- A solenoid frees a joint lock through this lever, by pushing a small sprung carrier. Without power, a finger does the same.
- Datum: the pivot, a fixed 5 mm bronze sleeve. X and Y lie in the lever's plane.
- The solenoid's 2 mm pin pushes toward +X at Y = 13, from X = -1.5. It gives 2.7 N at the start, 8 N at the end, and moves 2.2 mm.
- The carrier's edge lies at Y = -2.5, flat from X = 7 to 19. It must move toward -Y by 2.2 mm or more.
- Its first 0.5 mm can take 3.5 N; after that a spring asks 1.5 N.
- Room: a greased pocket 2.4 mm high. Its side wall runs from Y = 3 to 5, with an opening from X = -4.5 to 6.5.
- The finger needs a hold outside, near Y = 23, that takes an M3 screw as its knob.
- 150 a year.

One lever ratio can't give both force and travel here, so the lever touches the carrier in two places. A round heel 8 mm from the pivot stands 0.5 mm proud of the finger beside it and pushes first: 2.7 x 12 / 8 = 4 N, before friction. The pin's lower corner does the pushing, hence 12 mm and not 13. As the lever turns, the finger's toe at 15.5 mm takes over and carries the travel to about 2.3 mm.

The arm stands almost upright over the pivot, so its edge moves along with the pin and hardly slides on it. It leaves through the opening and ends in a 7.2 mm eye, tapped M3 for the knob.

Stainless sheet of 2 mm leaves 0.4 mm of play in the pocket. The flat outline suits laser cutting. Only the pivot hole needs accuracy, so it is reamed, in the same jig that guides the tap.

CAD program (build123d, mm):

```python
"""Release lever. Its pivot, the brief's datum, lies here at X = -41.5, Y = 15; the axes point the same way."""

import math
from typing import NamedTuple
from build123d import *

WAYS = {"+X": (1, 0, 0), "-X": (-1, 0, 0), "+Y": (0, 1, 0), "-Y": (0, -1, 0), "+Z": (0, 0, 1), "-Z": (0, 0, -1)}
PITCH = {3: 0.5, 4: 0.7, 5: 0.8, 6: 1, 8: 1.25, 12: 1.75}
REAM_STOCK, REAM_ROOM = 0.2, 1  # a reamer's pilot is so much smaller and deeper
POINT, JIG_POINT, DRILL_STEP = 140, 118, 0.05


class Holes(NamedTuple):
    """Holes of one size that open on one side of a piece."""

    kind: str  # drilled, tapped, reamed, bored (flat bottom) or sunk (only a mouth)
    d: float
    depth: float
    side: str
    places: list
    through: bool = False
    head: tuple = ()  # counterbore: diameter, depth
    lead: float = 0
    core: float = 0  # depth of the tap drill, where it isn't two pitches below the thread

    @property
    def pilot(self):
        """Diameter and depth of the drill that goes first."""
        if self.kind == "tapped":
            return round(self.d - PITCH[self.d], 2), self.depth if self.through else self.core or self.depth + 2 * PITCH[self.d]
        if self.kind == "reamed":
            return round(round((self.d - REAM_STOCK) / DRILL_STEP) * DRILL_STEP, 2), self.depth + (0 if self.through else REAM_ROOM)
        return self.d, self.depth


def facing(point, side):
    return Plane(origin=point, z_dir=WAYS.get(side, side)).location


def hole_shape(holes, point=POINT):
    mouth = (holes.head[0] if holes.head else holes.d) / 2
    outline = [(0, 0), (mouth + holes.lead, 0), (mouth, -holes.lead)]
    if holes.head:
        outline += [(mouth, -holes.head[1]), (holes.d / 2, -holes.head[1])]
    depth = holes.lead if holes.kind == "sunk" else holes.depth
    if holes.kind == "reamed" and point == JIG_POINT:  # in a jig the reamer goes as deep as the drill
        depth = holes.pilot[1]
    outline.append((holes.d / 2, -depth))
    if holes.through or holes.kind in ("bored", "sunk"):
        outline.append((0, -depth))
    else:
        d, deep = holes.pilot
        outline += [(d / 2, -depth), (d / 2, -deep), (0, -deep - d / 2 / math.tan(math.radians(point / 2)))]
    with BuildPart() as shape:
        with BuildSketch(Plane.XZ):
            Polygon(*dict.fromkeys(outline), align=None)
        revolve(axis=Axis.Z)
    return shape.part


def drill(*groups, point=POINT):
    """Cuts groups of holes into the part that is being built."""
    for holes in groups:
        shape = hole_shape(holes, point)
        add([facing(place, holes.side) * shape for place in holes.places], mode=Mode.SUBTRACT)


def level(points, z):
    return [(x, y, z) for x, y in points]


LOCK_SCREWS = [(x, y) for x in (-13.5, -41.5) for y in (-15, 15)]
CARRIER_HEAD = 12.5
LEVER_PIVOT, LEVER_END = LOCK_SCREWS[3], (-40.5, 38)  # the solenoid's pin meets the lever almost straight over its pivot, and hardly slides
LEVER_T, LEVER_W, LEVER_HUB, LEVER_EYE, LEVER_FINGER = 2, 5, 8.6, 7.2, 4
LEVER_HEEL, LEVER_TOE = 8, 15.5  # the heel starts the loaded carrier, the toe gives the travel
PIVOT_D = 5
LEVER_HOLES = [
    Holes("reamed", PIVOT_D, LEVER_T, "+Z", level([LEVER_PIVOT], LEVER_T), through=True),
    Holes("tapped", 3, LEVER_T, "+Z", level([LEVER_END], LEVER_T), through=True),
]


def lever_outline():
    x, y = LEVER_PIVOT
    with BuildSketch() as outline:
        for a, b, width in ((LEVER_PIVOT, (x + LEVER_TOE, y), LEVER_FINGER), ((LEVER_END[0], y), LEVER_END, LEVER_W)):
            SlotCenterPoint((Vector(a) + Vector(b)) / 2, b, width)
        for place, r in ((LEVER_END, LEVER_EYE / 2), (LEVER_PIVOT, LEVER_HUB / 2), ((x + LEVER_HEEL, y), y - CARRIER_HEAD)):
            with Locations(place):
                Circle(r)
    return outline.sketch


with BuildPart() as lever:
    extrude(lever_outline(), amount=LEVER_T)
    drill(*LEVER_HOLES)

result = lever.part
```
